At the end of a rocking shaft we need an arm that works a push rod; the rod swings the thread spreader of a sewing machine.

All distances run outward along the shaft from the end face of its last bush. The shaft is 11.96 mm in diameter, ends at 19.2 mm and may be drilled. The rod's ball has its centre at 1.2 mm, 62 mm from the shaft's axis. Its stud is parallel to the shaft, points outward and has its shoulder at 11.2 mm, followed by an M6 thread 8 mm long. The shaft rocks about 17° each way at 1,200 a minute, and the rod pushes and pulls with about 100 N. The arm's angle on the shaft sets timing and must hold against the reversing load. Leave 0.2 mm to the bush. 300 a year.

The ball's place fixes the arm: it must lie at the shaft's outer end, with its inner face at 11.2 mm. The hub reaches inward from there to the bush, 19 mm long in all, which gives a good grip and leaves the 0.2 mm of end play.

I mill it from C45. The arm tapers from 16 to 8 mm and is 7 mm thick. Near the hub it sees 100 N × 51 mm on a section of 14.6 × 7 mm, about 20 MPa, so it stays stiff as well as strong. The 13 mm eye is 8 mm thick and tapped M6 right through.

The load is 6 Nm and reverses, so a set screw alone would creep. A 4 mm cross pin sets the angle, and a split lug with an M6 screw, opposite the arm, grips the shaft. The slit is sawn after the bore is reamed.

The part in FreeCAD (millimetres):

```python
"""Spreader drive lever.

z = 0 is the middle of the arm's thickness, 15.2 mm out from the bush's end face; z points inward, to the bush.
"""

import FreeCAD as App
import Part
from FreeCAD import Vector

SHAFT = 12
CROSS_PIN = 4
SPREADER_DRIVE = 62

DRIVE_PIN = 7  # height of the cross pin

CLAMP_HALF, CLAMP_END, CLAMP_SCREW, SLIT = 10, 18, 11.5, 1.5  # of a split hub's lug

# Hub
hub = Part.makeCylinder(11, 19, Vector(0, 0, -4))
hub = hub.makeFillet(1, [e for e in hub.Edges if e.BoundBox.ZMin > 14])

# A tapered arm with an eye at its tip
outline = Part.makePolygon([
    Vector(0, 8, -3.5),
    Vector(0, -8, -3.5),
    Vector(SPREADER_DRIVE, -4, -3.5),
    Vector(SPREADER_DRIVE, 4, -3.5),
    Vector(0, 8, -3.5),
])
arm = Part.Face(outline).extrude(Vector(0, 0, 7))
eye = Part.makeCylinder(6.5, 8, Vector(SPREADER_DRIVE, 0, -4))

# A slit lug whose screw draws the hub tight on its shaft, against a torque that reverses
lug = Part.makeBox(CLAMP_END, 2 * CLAMP_HALF, 17, Vector(-CLAMP_END, -CLAMP_HALF, -3))
lug = lug.makeFillet(
    2, [e for e in lug.Edges if e.BoundBox.XMax < -CLAMP_END + 1 and e.BoundBox.ZLength > 1]
)

# The reamed bore and the cross pin's hole
bore = Part.makeCylinder(SHAFT / 2, 21, Vector(0, 0, -5))
pin_hole = Part.makeCylinder(CROSS_PIN / 2, 24, Vector(0, -12, DRIVE_PIN), Vector(0, 1, 0))

# The clamp screw M6x18: a clearance hole on one side of the slit, a thread on the other
screw = Vector(-CLAMP_SCREW, 0, 5.5)
clearance = Part.makeCylinder(6.6 / 2, CLAMP_HALF + 0.5, screw, Vector(0, -1, 0))
thread = Part.makeCylinder(6 / 2, CLAMP_HALF + 0.5, screw, Vector(0, 1, 0))
slit = Part.makeBox(14, SLIT, 21, Vector(-19, -SLIT / 2, -5))

# The tapped hole in the eye
eye_thread = Part.makeCylinder(6 / 2, 10, Vector(SPREADER_DRIVE, 0, -5))

result = (
    hub.fuse(arm)
    .fuse(eye)
    .fuse(lug)
    .removeSplitter()
    .cut(bore)
    .cut(pin_hole)
    .cut(clearance)
    .cut(thread)
    .cut(slit)
    .cut(eye_thread)
    .removeSplitter()
)
Part.show(result)
```
